An inductive sensor must tell a controller on which side of centre a swivelling shaft stands. This is the target it looks at. The datum is the shaft's axis, in its lower end face.

- Shaft end: Ø24, with two M3 threads at x = ±8.5.
- A rotary air fitting is already screwed into the middle. Its hexagon measures 9.2 mm over the corners and is 4 mm high, with a wider body below, so the target cannot go on from the end.
- The sensor looks down from 1 mm above the shaft's end face, at a point 20 mm from the axis on the -x side. It senses steel up to 3 mm away.
- The signal must change at centre and stay on over one whole side, to 95°.
- Fixed posts leave a free radius of 24 mm.
- Needed: 60 a year.

The target only has to be steel and stay flat, so I laser-cut it from 1 mm DC01 and plate it with zinc. Screwed under the shaft's end face, it passes 1 mm from the sensor, well within the 3 mm range.

A sector of 23 mm radius reaches past the sensing point at 20 mm and stays inside the posts. It spans 100°, with one edge on the -x side at centre. That edge switches the sensor at zero. Turned 95° to the covered side, it still has 5° in hand.

The hub is a 12 mm radius disc with two 3.4 mm screw holes. A 10 mm wide slot, open on one side, lets it slide in round the fitting's hexagon, so the air line stays closed when the flag is changed.

The part in OpenSCAD (millimetres):

```openscad
// Home flag. z = 0 is its underside; its top, z = 1, lies against the shaft's end face.
// Its leading edge passes the sensor at swivel 0. The slot lets it slide on round the rotary air fitting

$fn = 96;
eps = 0.01;

CLEAR_3 = 3.4;  // ISO 273 medium

FLAG_SCREWS = [[8.5, 0], [-8.5, 0]];
FLAG_T = 1;
FLAG_HUB_R = 12;
FLAG_R = 23;
FLAG_SLOT = 10;
FLAG_ANGLES = [180, 280];

function polar(r, angle) = [r * cos(angle), r * sin(angle)];

module sector() {
    intersection() {
        circle(FLAG_R);
        polygon([[0, 0], for (a = FLAG_ANGLES) polar(2 * FLAG_R, a)]);
    }
}

module slot() {
    circle(d = FLAG_SLOT);
    translate([-FLAG_SLOT / 2, 0])
        square([FLAG_SLOT, FLAG_HUB_R + eps]);
}

linear_extrude(FLAG_T)
    difference() {
        union() {
            sector();
            circle(FLAG_HUB_R);
        }
        slot();
        for (p = FLAG_SCREWS)
            translate(p) circle(d = CLEAR_3);
    }
```
